Design the fixed core of a small outrunner motor for a drone. All heights are from its mounting face, in mm.

- Four M2 screws on a 9 circle come up through the arm and reach 2 into the part.
- A wound stator with a 6.2 bore, 4 high, is bonded on with its underside at 4.1. Its coils hang down to 3.1.
- Two ball bearings, 5 outside and 2.5 wide, carry a 2 shaft. The lower one is flush with the mounting face, the upper one with the top at 10.5.
- The turning bell, 18.2 across, comes down to 3.5.
- The propeller pulls the shaft up with 4.5 N, through a clip under the lower bearing. Peak torque is 32 mN m.
- Outdoor use, with grit; 12,000 a year.

Concentric bearing seats matter most, so the part is turned from 7075 bar; the foot and its threads are then milled. It is anodised against weather.

The tube is 6.15 mm outside, which leaves a thin gap for glue in the stator. A 6.8 mm neck gives the stator a shoulder at 4.1 mm. The bearings press into 4.99 mm seats from both ends, against a land with a 4.2 mm bore. The propeller pulls the lower bearing up against that land, so the press fit doesn't carry the thrust. The wall round the bearings is still 0.58 mm.

The foot is 2.2 mm thick, enough for 2 mm of screw and 0.9 mm below the coils. I cut it to four lobes round the screws to save mass. Peak torque puts only 32 / 4.5 / 4 = 1.8 N on each screw.

CAD program (CadQuery, mm):

```python
"""Motor base."""

import math
import cadquery as cq

M2 = 2
MOUNT_CIRCLE = 9
FLANGE_T, LOBE_R, WEB_R, LOBE_BLEND = 2.2, 1.8, 3.8, 1.1
NECK_D, TUBE_D, TUBE_TOP, LAND_D = 6.8, 6.15, 10.5, 4.2
BEARING_W = 2.5
BEARING_SEAT = 4.99
STATOR_Z = 4.1
LEAD_IN = 0.1


def turning(profile):
    """A half section (radius, z), revolved about z."""
    return cq.Workplane("XZ").polyline(profile).close().revolve(360, (0, 0, 0), (0, 1, 0))


MOUNT_ANGLES = (45, 135, 225, 315)


def base_flange():
    lobes = cq.Workplane("XY").polarArray(MOUNT_CIRCLE / 2, MOUNT_ANGLES[0], 360, 4).circle(LOBE_R).extrude(FLANGE_T)
    return (
        cq.Workplane("XY")
        .circle(WEB_R)
        .extrude(FLANGE_T)
        .union(lobes)
        .edges("|Z")
        .filter(lambda e: abs(math.hypot(e.Center().x, e.Center().y) - WEB_R) < 1e-3 and abs(e.Center().y) > 0.1)
        .fillet(LOBE_BLEND)
        .faces(">Z")
        .workplane(origin=(0, 0, 0))
        .polarArray(MOUNT_CIRCLE / 2, MOUNT_ANGLES[0], 360, 4)
        .hole(M2)
    )


seat, land = BEARING_SEAT / 2, LAND_D / 2
tube = turning([(0, 0), (NECK_D / 2, 0), (NECK_D / 2, STATOR_Z), (TUBE_D / 2, STATOR_Z), (TUBE_D / 2, TUBE_TOP - LEAD_IN), (TUBE_D / 2 - LEAD_IN, TUBE_TOP), (0, TUBE_TOP)])
bore = turning([(0, 0), (seat + LEAD_IN, 0), (seat, LEAD_IN), (seat, BEARING_W), (land, BEARING_W), (land, TUBE_TOP - BEARING_W), (seat, TUBE_TOP - BEARING_W),
                (seat, TUBE_TOP - LEAD_IN), (seat + LEAD_IN, TUBE_TOP), (0, TUBE_TOP)])

result = base_flange().union(tube).cut(bore)
```
